800,000 rotor hubs a year, four to a toy quadcopter. The hub carries two folding blades on a vertical drive shaft. Heights are from the top face of the arm, on the rotor axis.

The steel shaft is 1.5 mm up to z 1.2, then steps to a knurled end, 1.4 over its ridges, which stops at z 3.7. The bush below ends at z 0.3 and needs 0.12 mm of end play under the hub. Each blade has an eye of 2.6 mm in a round root, 5.8 across and 2 thick. The eyes pivot 5.7 mm either side of the axis, between z 5.2 and 7.3, and must swing freely. A cover plate sits at z 7.3, held by one central 1.4 x 4 screw with its head seated at z 8.2; two holes of 1.3, 0.6 deep, locate it over the pivots.

At 9,000 rpm each blade pulls outward with about 8 N. The rotor lifts up to 0.55 N and takes 3.2 mN·m.

PA6 is my choice because the hub is pressed over a knurled shaft, and a brittle plastic could split there. It is moulded with everything along the shaft's direction.

The bore is 1.46 mm on the plain shaft, which keeps the hub true, and 1.26 on the knurl, where the ridges bite 0.07 a side and carry the torque. The grip is 3.3 mm long. The boss around it starts at z 0.42, which leaves the end play. Nothing in the bore stops the hub at that height, so it is pressed on against a 0.12 mm feeler laid on the bush.

A 1.2 mm plate, 18 x 7, carries two 2.4 mm posts for the blade eyes. The blades have 2.1 mm of height for their 2 mm roots. Taken as a cantilever, a post sees 8 N x 1.05 mm = 8.4 N·mm, or 6 MPa, and the cover plate steadies its top as well. Each post ends in a 1.2 mm pip that locates the plate. A 4.2 mm boss in the middle takes the screw in a 1.1 mm pilot and stops the plate from pinching the blades.

The part in CadQuery (millimetres):

```python
"""Hub."""

import cadquery as cq

BLADE_PIVOT = 5.7
SMALL_PILOT = 1.1
HUB_FLOAT = 0.12
SHAFT_D = 1.5
SHAFT_TOP = 3.7
SPIGOT_D, SPIGOT_Z = 1.3, 1.4    # the shaft's knurled end is 1.4 over its ridges, which bite 0.07 a side into the hub
BUSH_L = 2
BUSH_Z = (-1.7, -6.2)
GRIP = 0.04
HUB_L = 18
HUB_W = 7
HUB_FLOOR = 5.2
HUB_ROOF = 7.3
HUB_Z = BUSH_Z[0] + BUSH_L + HUB_FLOAT
POST_D = 2.4

pivots = [(BLADE_PIVOT, 0), (-BLADE_PIVOT, 0)]

hub = (
    cq.Workplane("XY", origin=(0, 0, HUB_FLOOR - 1.2))
    .rect(HUB_L, HUB_W)
    .extrude(1.2)
    .edges("|Z")
    .fillet(HUB_W / 2 - 0.1)
)
hub = hub.union(cq.Workplane("XY", origin=(0, 0, HUB_Z)).circle(4 / 2).extrude(HUB_FLOOR - 1.2 - HUB_Z))
hub = hub.union(cq.Workplane("XY", origin=(0, 0, HUB_FLOOR)).circle(4.2 / 2).extrude(HUB_ROOF - HUB_FLOOR))
hub = hub.union(
    cq.Workplane("XY", origin=(0, 0, HUB_FLOOR))
    .pushPoints(pivots)
    .circle(POST_D / 2)
    .extrude(HUB_ROOF - HUB_FLOOR)
)
hub = hub.union(cq.Workplane("XY", origin=(0, 0, HUB_ROOF)).pushPoints(pivots).circle(1.2 / 2).extrude(0.5))

r, end, deep = (SHAFT_D - GRIP) / 2, (SPIGOT_D - GRIP) / 2, SHAFT_TOP + 0.1
bore = (
    cq.Workplane("XZ")
    .polyline([
        (0, HUB_Z), (r + 0.2, HUB_Z), (r, HUB_Z + 0.2), (r, SPIGOT_Z - 0.1), (end, SPIGOT_Z + 0.1), (end, deep),
        (SMALL_PILOT / 2, deep), (SMALL_PILOT / 2, HUB_ROOF), (0, HUB_ROOF),
    ])
    .close()
    .revolve(360, (0, 0, 0), (0, 1, 0))
)

result = hub.cut(bore)
```
